A freezer's condenser is cooled by a fan behind it, and this part carries the fan and makes it draw all its air, up to 650 m³/h, through the fins. Measured from the centre of the fins and the rear face of the condenser's two side walls, the fins are 287 mm wide and 300 mm high and lie from 31 to 75 mm forward; the side walls stand against the fins' ends and turn outwards at the rear into flanges that reach 167.6 mm from the centre, with 2.6 mm screw holes at 161 mm to each side and 140 mm up and down. The fan, 225 mm square and 80 mm deep with a 218 mm mouth and holes 85 mm from its centre both ways, hangs on the rear with its guard and weighs 2.1 kg in all; 2,000 sets a year run in a dry, dusty machine space.

The side walls already close two sides of the air path, so this plate has to close the rear, top and bottom. I make it in one piece from 1.5 mm galvanised DX51D, laser cut and bent twice, and the zinc saves painting it.

The top and bottom flanges run 75 mm forward of the plate to the fins' front edge and pass 0.5 mm from the fins. Without them the fan would suck air from the machine space into the 31 mm gap behind the fins. They are 285 mm wide and leave 1 mm at each side wall.

The plate is 335 mm wide, to lie on the side walls' flanges. Beyond the bends it is only 298 mm high, so its edges end where the bends begin and need no relief cuts. The round opening is 218 mm, equal to the fan's mouth. The fan's 21 N acts about 40 mm behind the plate and pulls the upper screws with only 21 × 40 / 280 = 3 N.

CAD program (OpenSCAD, mm):

```openscad
// Fan plate. y is up and z points forward from the plate's rear face,
// so the rear face of the condenser's side walls lies at z = 1.5.

$fn = 96;

FRONT_T = 1.5;
FIN = [44, 300, 0.2];
FIN_PITCH = 3.5;
FINS = 83;
COIL_W = FIN_PITCH * (FINS - 1) + FIN[2];
END_PLATE = [75, 360, 24];
FAN_D = 218;
FAN_HOLES = [for (x = [-85, 85], y = [-85, 85]) [x, y]];
SHROUD_SCREWS = [for (x = [-161, 161], y = [-140, 140]) [x, y]];
wide = COIL_W + 2 * END_PLATE[2];
eps = 0.01;

module holes(places, d) {
    for (p = places)
        translate([p[0], p[1], -eps])
            cylinder(d = d, h = FRONT_T + 2 * eps);
}

// A block standing on y = bottom, with its two lower corners rounded.
module trough(half, bottom, top, r) {
    hull() {
        for (side = [-1, 1])
            translate([side * (half - r), bottom + r])
                circle(r);
        translate([-half, bottom + r])
            square([2 * half, top - bottom - r]);
    }
}

// The section of the bent sheet; the inside radius is t.
module channel(t, half, height) {
    difference() {
        trough(half, 0, height, 2 * t);
        trough(half - t, t, height + eps, t);
    }
}

module shroud() {
    difference() {
        union() {
            rotate([90, 0, 90])
                linear_extrude(COIL_W - 2, center = true)
                    channel(FRONT_T, FIN[1] / 2 + 2, END_PLATE[0] + FRONT_T);
            translate([-wide / 2, -(FIN[1] - 2) / 2, 0])
                cube([wide, FIN[1] - 2, FRONT_T]);
        }
        holes([[0, 0]], FAN_D, $fn = 360);
        holes(FAN_HOLES, 4.5);
        holes(SHROUD_SCREWS, 4);
    }
}

shroud();
```
